- Larger gear of a stepped planet in a wheel-hub reducer, three planets a hub. It passes torque from the sun to a smaller pinion on the same axis.
- Sun: 12 teeth, module 1, 20°, profile shift +0.3; centres 27 mm apart; ratio 3.5.
- Pinion: 14 teeth, module 1, shift +0.3, 16.5 mm over its tips, its teeth thinned by 0.06 mm. It passes right through the wheel and is glued into it, and both must keep a fixed tooth timing.
- Around it: 9 mm pillars stand 27 mm from its axis; the other planets' axes are 46.8 mm away.
- Along the axis: 6.9 mm from the wheel's inner face to a ring gear that it must not touch.
- Peak: about 94 N at the teeth, both directions, up to 3,100 rpm at the sun. Greased.
- 3,600 a year.

A ratio of 3.5 on 12 teeth gives 42. A profile shift of -0.3 balances the sun's and keeps the 27 mm centres. The tip diameter is then 43.4 mm, which clears the pillars by 0.8 mm and the next planet by 3.4 mm.

Teeth, bore and holes all run straight through, so one press stroke forms them. At 3,600 a year that saves hobbing the teeth and broaching the bore. The sintered steel is then hardened to 45 HRC.

The bore is a spline that fits the pinion's own teeth, so it carries the torque and sets the timing without a key. It has 0.08 mm of play at the pinion's pitch circle, which would be 0.24 mm at the wheel's teeth whenever the torque reverses. Retaining compound fills that play and keeps the wheel from sliding along the pinion into the ring gear. While it cures, each wheel is held turned against its pinion's teeth, the same way on all three planets of a hub. Left to chance, their timing could differ by up to 0.24 mm at the wheels' teeth, and one planet could carry the load of three. Peak torque is 94 N × 21 mm = 2 N m, spread over 14 teeth.

The wheel is 5.9 mm wide, which leaves 1 mm to the ring gear. Seven 6 mm holes lighten the web and leave 2.4 mm under the teeth.

The model, in FreeCAD:

```python
"""Planet wheel."""

import math
import FreeCAD as App
import Part
from FreeCAD import Vector

MODULE = 1
PLANET_TEETH = 42
PINION_TEETH = 14
SHIFT = 0.3
BACKLASH = 0.06
PLANET_WIDTH = 5.9


def evenly(count):
    return [k * 360 / count for k in range(count)]


def polar(radius, degrees):
    return Vector(radius * math.cos(math.radians(degrees)), radius * math.sin(math.radians(degrees)), 0)


def tan(degrees):
    return math.tan(math.radians(degrees))


def gear(teeth, shift, thinner, tip, root):
    """Involute teeth of 20 degrees, the first one on +x."""
    pitch = MODULE * teeth / 2
    base = pitch * math.cos(math.radians(20))
    roll = lambda r: math.tan(math.acos(base / r)) - math.acos(base / r)
    half = lambda r: math.degrees((MODULE * (math.pi / 2 + 2 * shift * tan(20)) - thinner) / (2 * pitch) + roll(pitch) - roll(max(r, base)))
    low = base if base > root + 0.4 else root
    edges = []
    for a in evenly(teeth):
        up, down = ([polar(r, a + s * half(r)) for r in (low, (low + tip) / 2, tip)] for s in (-1, 1))
        foot, heel, toe = polar(root, a - half(low)), polar(root, a + half(low)), polar(root, a + 360 / teeth - half(low))
        if low > root:
            edges.append(Part.makeLine(foot, up[0]))
        edges += [Part.Arc(*up).toShape(), Part.makeLine(up[2], down[2]), Part.Arc(*down[::-1]).toShape()]
        if low > root:
            edges.append(Part.makeLine(down[0], heel))
        edges.append(Part.makeLine(heel, toe))
    return Part.Face(Part.Wire(edges))


PINION_TIP = MODULE * (PINION_TEETH / 2 + 1 + SHIFT)
PLANET_HOLES = (14, 7, 6)  # circle's radius, count, diameter


def planet_gears():
    """The wheel's teeth, and its splined bore, which times it on the pinion."""
    tip = MODULE * (PLANET_TEETH / 2 + 1 - SHIFT)
    teeth = gear(PLANET_TEETH, -SHIFT, BACKLASH, tip, tip - 2.25 * MODULE)
    teeth.rotate(Vector(0, 0, 0), Vector(0, 0, 1), 180 / PLANET_TEETH)
    return teeth, gear(PINION_TEETH, SHIFT, -0.02, PINION_TIP, PINION_TIP - 1.6 * MODULE)


teeth, spline = planet_gears()
wheel = teeth.extrude(Vector(0, 0, PLANET_WIDTH))
wheel = wheel.cut(spline.extrude(Vector(0, 0, PLANET_WIDTH)))
radius, count, diameter = PLANET_HOLES
for a in evenly(count):
    wheel = wheel.cut(Part.makeCylinder(diameter / 2, PLANET_WIDTH, polar(radius, a)))

result = wheel
Part.show(result)
```
